A weighing lever hangs on two thin flexure strips, 30 mm apart. One clamp presses their upper ends on the frame, and an identical one, turned upside down, presses their lower ends on the lever.

- Strips: 8 mm wide, centred 15 mm either side of the midplane, each with one M3 screw per end.
- Grip each strip right up to the edge of its seat, 3 mm from the screw's centre on the side of the hinge.
- Keep the strips from twisting while the screws are tightened.
- Pass round the lever's nose, which is 14 mm wide, or 17 mm at its rounded root. It reaches 4 mm beyond the upper screws and 3 mm beyond the lower ones, on the side away from the hinge.
- Hold against 6 N of pull per strip.
- Be light and non-magnetic, as one clamp moves with the lever near a magnet.
- 5 to 40 °C; 6,000 a year.

A washer under each screw could turn with the head and twist the thin strip below it. This clamp therefore spans both screws: when one is tightened, the other holds the plate 30 mm away. With 3.4 mm holes on M3 screws it can turn by at most 0.4 / 30, or about 0.8°.

It is an arch, 38 mm wide and 11 mm high. Each leg is 8 mm wide and covers its strip to the edge of the seat, so both strips start to bend at the same height. The 3 mm crosspiece begins 5 mm from the screw line and clears the lever's nose by 1 mm above and 2 mm below. The legs pass it with at least 2.5 mm a side.

Flat 1 mm sheet of 5052 aluminium is non-magnetic and adds little to the lever. Laser cutting makes the whole shape, and one pattern serves both places.

The model, in FreeCAD:

```python
"""Pivot clamp. Spans both pivots, round the lever's nose, so that no screw head turns a flexure."""

import FreeCAD as App
import Part
from FreeCAD import Vector

SHEET = 1
CLEAR_M3 = 3.4
GUIDE_X = 19
LEVER_T = 6
PIVOT_X = 15
STRIP_W = 8
STRIP_END = 4


def both(half):
    """The symmetric outline of a right half."""
    return half + [(-u, *rest) for u, *rest in reversed(half)]


def plate(corners, t, bores=()):
    """A flat piece on z = 0 with holes (places, diameter)."""
    points = [Vector(u, v, 0) for u, v, r in corners]
    piece = Part.Face(Part.makePolygon(points + points[:1])).extrude(Vector(0, 0, t))
    for u, v, r in corners:
        middle = Vector(u, v, t / 2)
        piece = piece.makeFillet(r, [e for e in piece.Edges if e.CenterOfMass.isEqual(middle, 1e-4)])
    for places, d in bores:
        for u, v in places:
            piece = piece.cut(Part.makeCylinder(d / 2, t, Vector(u, v, 0)))
    return piece


inner, edge = PIVOT_X - STRIP_W / 2, -LEVER_T / 2
arch = both([(inner, STRIP_END + 1, 0.5), (inner, edge, 0.5), (GUIDE_X, edge, 0.5), (GUIDE_X, STRIP_END + 4, 1)])

result = plate(arch, SHEET, [(both([(PIVOT_X, 0)]), CLEAR_M3)])
Part.show(result)
```
